Each end of a magnet rotor gets one of these, so 20,000 a year.

- It sits on a shaft of 46.06 mm, against the core, and must stay tight at 110 °C without a key.
- The magnets on the core measure 110 mm across and end almost flush with it. Their field must not be short-circuited at the ends.
- A glass tape bandage, 0.4 mm thick, is wound over the magnets and needs somewhere to run out.
- A ring of 110 mm outside will be bonded over the tape's edge, and needs room under that diameter.
- The finished rotor is balanced by taking metal off here.
- It passes through a 112 mm stator bore; up to 15 mm of length is free, but not at the shaft: at the rotor's front end a 54 mm collar of the shaft stands 5 mm from the core, and the plate fills the room between them.
- Speed: 5,000 rpm.

Steel against the magnets' ends would carry flux from pole to pole, so the plate is aluminium 6061-T6. Aluminium outgrows the shaft by about 0.05 mm at 110 °C, hence a grip of 0.09 mm when cold: the bore is 45.97 mm.

For 2 mm the plate keeps the magnets' 110 mm, so the tape leaves them without a step. A 45-degree cone then leads it down to a rim of 106 mm. There the tape and a bonded ring fit within 110 mm again, and the rotor still passes the stator.

The web on the shaft is 5 mm thick, as the collar asks. The rim reaches 12 mm from the core and is 4 mm thick, which carries the tape's edge and leaves metal at a large radius for balancing. All of it is round, so it is turned from tube, with small lead-ins at the bore for shrinking.

The part in CadQuery (millimetres):

```python
"""End plate."""

import cadquery as cq

LEAD_IN = 0.5
CORE_GRIP, PLATE_GRIP = 0.06, 0.09  # of the rotor's packs and end plates, shrunk on at 200 C; the packs hold over 1,500 Nm
MAGNET_T = 4
CORE_D, CORE_BORE = 102, 46
ROTOR_D = CORE_D + 2 * MAGNET_T
PLATE_T, PLATE_L, PLATE_LAND, PLATE_RIM_D, PLATE_RIM_BORE = 5, 12, 2, 106, 98


def end_plate_profile():
    """z = 0 bears on the sheets; the rim carries the bandage's edge and leaves metal for balancing the built rotor."""
    bore, r, rim, inside = (CORE_BORE + CORE_GRIP - PLATE_GRIP) / 2, ROTOR_D / 2, PLATE_RIM_D / 2, PLATE_RIM_BORE / 2
    return [(bore, LEAD_IN), (bore + LEAD_IN, 0), (r, 0), (r, PLATE_LAND), (rim, PLATE_LAND + r - rim), (rim, PLATE_L),
            (inside, PLATE_L), (inside, PLATE_T), (bore + LEAD_IN, PLATE_T), (bore, PLATE_T - LEAD_IN)]


plate = cq.Workplane("XZ").polyline(end_plate_profile()).close().revolve(360, (0, 0, 0), (0, 1, 0))

result = plate
```
